One of these holds each finger of a robot hand to the palm, together with the finger's linear drive. The origin is the knuckle axis, with x toward the fingertip, y along the pins and z out of the hand's back.

The finger swings 70° on a 3 mm pin at the origin. Its root has a channel 7 mm wide, centred on y = 0. A coupling link lies in that channel from y = 2.1 to 3.3 mm and turns on a fixed 2 mm pin at x = 2.97, z = 2.97. The drive's nose, M8 × 0.75 and 5 mm long, points along +x from x = -25, z = -6.8. Its 5 mm rod pulls with up to 150 N. The palm's deck lies on z = 2, with screw holes for M2 at x = -15, y = ±3.5. Neighbouring fingers stand about 20 mm away. 4,000 a year.

The drive pulls on the finger 6.8 mm below the knuckle, so this part closes the force loop and must be stiff in a small space. I mill it from 7075-T6 from both sides, which shapes the side view first and the narrow lug after.

The body is 12 mm wide. A 5 mm plate hangs down at the rear and takes the drive's nose over its full thread. A 4 mm arm runs forward above the rod, 2.3 mm clear of it, with a 3.2 mm fillet in the corner.

Ahead of x = -10 the arm narrows to a lug from y = -3.3 to 1.9. It stands off-centre because it shares the channel with the link, with 0.2 mm of air at each side. Even if the drive's whole moment, 150 × 6.8 = 1,020 N mm, bent the 5.2 by 4 mm section, it would see 74 MPa, far below yield. The knuckle hole is reamed to 3.03 mm, so its pin turns. The link's hole is 1.98 mm, so its pin is pressed tight. Two M2 threads take the palm's screws.

The part in CadQuery (millimetres):

```python
"""Knuckle bracket. Holds a finger's drive, its knuckle pin and the fixed end of its coupling link"""

import math
import cadquery as cq

FINGER_HALF = 6
LUG = (-3.3, 1.9)
COUPLER = 4.2
PALM_PIN_ANGLE = 45
ROD_Z = -6.8
DRIVE_NOSE = -25
BRACKET_TOP = 2
BRACKET_SCREWS = [(-15, 3.5), (-15, -3.5)]


def polar(r, angle):
    return r * math.cos(math.radians(angle)), r * math.sin(math.radians(angle))


PALM_PIN = polar(COUPLER, PALM_PIN_ANGLE)


def side():
    """The plane of the side view (x, z), on the bracket's +y face."""
    return cq.Workplane("XZ", origin=(0, FINGER_HALF, 0))


def bracket_side():
    width = 2 * FINGER_HALF
    body = (
        side()
        .polyline([
            (DRIVE_NOSE, BRACKET_TOP),
            (DRIVE_NOSE, ROD_Z - 5.5),
            (DRIVE_NOSE + 5, ROD_Z - 5.5),
            (DRIVE_NOSE + 5, -2),
            (0, -2),
            (0, BRACKET_TOP),
        ])
        .close()
        .extrude(width)
        .edges(cq.selectors.NearestToPointSelector((DRIVE_NOSE + 5, 0, -2)))
        .fillet(3.2)
    )
    knuckle = side().circle(2.8).extrude(width)
    link_end = (
        side()
        .center(PALM_PIN[0] / 2, PALM_PIN[1] / 2)
        .slot2D(COUPLER + 4.4, 4.4, PALM_PIN_ANGLE)
        .extrude(width)
    )
    # The inner corners all lie on the knuckle's round
    return (
        body.union(knuckle)
        .union(link_end)
        .edges("|Y")
        .filter(lambda e: math.hypot(e.Center().x, e.Center().z) < 3)
        .fillet(3.1)
    )


LUG_START = -10

part = bracket_side()
for y in (LUG[0] - 5, LUG[1] + 5):
    part = part.cut(cq.Workplane("XY").box(20, 10, 20).translate((LUG_START + 10, y, 0)))

result = (
    part
    # knuckle pin and palm pin, reamed
    .copyWorkplane(cq.Workplane("XZ", origin=(0, LUG[0], 0)))
    .pushPoints([(0, 0)])
    .hole(3.03)
    .copyWorkplane(cq.Workplane("XZ", origin=(0, LUG[0], 0)))
    .pushPoints([PALM_PIN])
    .hole(1.98)
    # drive nose, M8 x 0.75
    .copyWorkplane(cq.Workplane("ZY", origin=(DRIVE_NOSE, 0, ROD_Z)))
    .pushPoints([(0, 0)])
    .hole(8, 7)
    # bracket screws, M2
    .copyWorkplane(cq.Workplane("XY", origin=(0, 0, BRACKET_TOP)))
    .pushPoints(BRACKET_SCREWS)
    .hole(2, 5)
)
```
